- Body of a motor's rotor. It joins magnets, bearings and output flange, and closes the magnets' field.
- Loads: 30 N m, 1,500 N of thrust, 55 N m of tilting, 600 rpm.
- Heights from the motor's mounting face; angles from one load screw:
  - Twenty magnets, 11.4 mm wide, inner radius 40.9 mm, from 27 to 69 mm. A spacer 2 mm thick lies at each end.
  - Bearings: outer rings 62 mm, from 40 to 68 mm, pushed in from below.
  - Disc hub: 74 mm across from 32.3 to 36.8 mm, then a 61.97 mm pilot. Six M2.5 screws on a 67 mm circle, from 0°, rise to 42.9 mm.
  - Flange: seat at 77 mm, pilot 56.03 mm, 3.5 mm long. Six M3 screws on a 67 mm circle, from 30°, go 5.6 mm in; a 3 mm pin stands at radius 35 mm, 45°. Six load screws on a 70 mm circle may come through by 2.5 mm.
  - Fixed parts: stator bore 90 mm; a ring with a 79 mm bore from 76.5 mm up.
- Flange pilot true to the bearings within 0.008 mm.
- 1,500 a year.

The field runs through this part, so it is low-carbon S355. The thinnest iron behind the magnets is 3.4 mm, round the disc hub. Half a pole at about 0.9 T gives 5.7 × 0.9 / 3.4 = 1.5 T there, which the steel still carries well.

Magnet seat, bearing seat and flange register are turned in one chucking. Both bores are then ground in one holding, which keeps them true within 0.008 mm. The bearings stop at a 3 mm shoulder at 68 mm, with an undercut for the wheel.

A collar of 88.6 mm above the magnets stops the upper spacer and still passes the 90 mm stator bore. Above it the neck narrows to 77 mm, to run inside the fixed ring. Reliefs 2.5 mm deep take the tips of the load screws. The surface is phosphated.

The model, in CadQuery:

```python
"""Rotor hub. Names that end in _Z are heights above the motor's mounting face; the part's origin lies at HUB_Z, 25 mm above that face."""

from math import cos, radians, sin
import cadquery as cq

EDGE, FINE_EDGE = 0.5, 0.3  # lead-in chamfers
PITCH = {2.5: 0.45, 3: 0.5, 4: 0.7}
CLEAR = {2.5: 2.9, 3: 3.4, 4: 4.5}
DEEP_THREAD = 7
DOWEL_D = 3
DOWEL_ROOM = 5
TIP_ROOM = 2.5  # relief behind each of the flange's M4 threads for the load, so that no screw bottoms
RELIEF_W, RELIEF_DEEP = 1.1, 0.3  # undercut at the bearings' shoulder
BEARING_OD = 62
BEARING_B = 14
BEARING_Z = 40
BEARING_TOP_Z = BEARING_Z + 2 * BEARING_B
FLANGE_Z = 77
LOAD_PCD = 70
LOAD_HOLES = 6
FLANGE_PCD = 67
FLANGE_SCREWS = 6
FLANGE_SCREW_ANGLE = 30
FLANGE_DOWEL_ANGLE = 45  # in any other of the six places the pin meets solid steel
STATOR_BORE = 90
SHEET_T, SHEETS, STACK_Z = 0.5, 84, 27
STACK_L = SHEET_T * SHEETS
STACK_TOP_Z = STACK_Z + STACK_L
AIR_GAP = 0.45
WRAP_T = 0.15
MAGNET_T = 3.5
CROWN_R = STATOR_BORE / 2 - AIR_GAP - WRAP_T
SEAT_R = CROWN_R - MAGNET_T
COMB_T = 2
HUB_Z, COLLAR_D, COLLAR_Z, HUB_NECK_D = STACK_Z - COMB_T, 88.6, 75, 77
HUB_BORE, CHAMBER_D, CHAMBER_Z = 56, 75, 37.5
DISC_PCD = 67
DISC_SCREWS = 6


def polar(r, angle):
    return r * cos(radians(angle)), r * sin(radians(angle))


def circle_of(pcd, count, start=0):
    return [polar(pcd / 2, start + 360 * k / count) for k in range(count)]


LOAD_AT = circle_of(LOAD_PCD, LOAD_HOLES)
FLANGE_SCREW_AT = circle_of(FLANGE_PCD, FLANGE_SCREWS, FLANGE_SCREW_ANGLE)
FLANGE_DOWEL_AT = [polar(LOAD_PCD / 2, FLANGE_DOWEL_ANGLE)]
DISC_AT = circle_of(DISC_PCD, DISC_SCREWS)


def half_section(foot_z, *corners):
    """Half the section of a round piece, from (diameter, height) corners; the piece's origin lies at foot_z."""
    return cq.Workplane("XZ").polyline([(d / 2, z - foot_z) for d, z in corners]).close()


def rims(piece, foot_z, *corners):
    """The circular edges at these (diameter, height) corners."""
    return piece.edges("%CIRCLE").filter(lambda e: any(
        abs(2 * e.radius() - d) < 1e-3 and abs(e.Center().z + foot_z - z) < 1e-3 for d, z in corners))


def pins(points, z, d, depth):
    """Round cutters from height z, upwards, or downwards if the depth is negative."""
    return cq.Workplane("XY", origin=(0, 0, z)).pushPoints(points).circle(d / 2).extrude(depth)


def drilled_depth(m, thread):
    return thread + 3 * PITCH[m]


def tapped_blind(piece, points, z, m, thread, way=-1):
    """Blind threads at their major diameter, with the tap drill running on beyond them; way is -1 for down, 1 for up."""
    return (piece.cut(pins(points, z, m, way * thread))
            .cut(pins(points, z, m - PITCH[m], way * drilled_depth(m, thread))))


seat, collar_foot = 2 * SEAT_R, STACK_TOP_Z + COMB_T
relief_d, relief_z = BEARING_OD + 2 * RELIEF_DEEP, BEARING_TOP_Z - RELIEF_W
hub = half_section(
    HUB_Z, (CHAMBER_D, HUB_Z), (seat, HUB_Z), (seat, collar_foot), (COLLAR_D, collar_foot), (COLLAR_D, COLLAR_Z), (HUB_NECK_D, COLLAR_Z),
    (HUB_NECK_D, FLANGE_Z), (HUB_BORE, FLANGE_Z), (HUB_BORE, BEARING_TOP_Z), (relief_d, BEARING_TOP_Z), (relief_d, relief_z),
    (BEARING_OD, relief_z), (BEARING_OD, CHAMBER_Z), (CHAMBER_D, CHAMBER_Z)).revolve(360, (0, 0, 0), (0, 1, 0))
hub = rims(hub, HUB_Z, (CHAMBER_D, HUB_Z), (seat, HUB_Z), (COLLAR_D, COLLAR_Z)).chamfer(EDGE)
hub = rims(hub, HUB_Z, (BEARING_OD, CHAMBER_Z), (HUB_NECK_D, FLANGE_Z), (HUB_BORE, FLANGE_Z)).chamfer(FINE_EDGE)
hub = tapped_blind(hub, FLANGE_SCREW_AT, FLANGE_Z - HUB_Z, 3, DEEP_THREAD)
hub = hub.cut(pins(LOAD_AT, FLANGE_Z - HUB_Z, CLEAR[4], -TIP_ROOM))
hub = hub.cut(pins(FLANGE_DOWEL_AT, FLANGE_Z - HUB_Z, DOWEL_D, -DOWEL_ROOM))
hub = tapped_blind(hub, DISC_AT, CHAMBER_Z - HUB_Z, 2.5, DEEP_THREAD, way=1)

result = hub
```
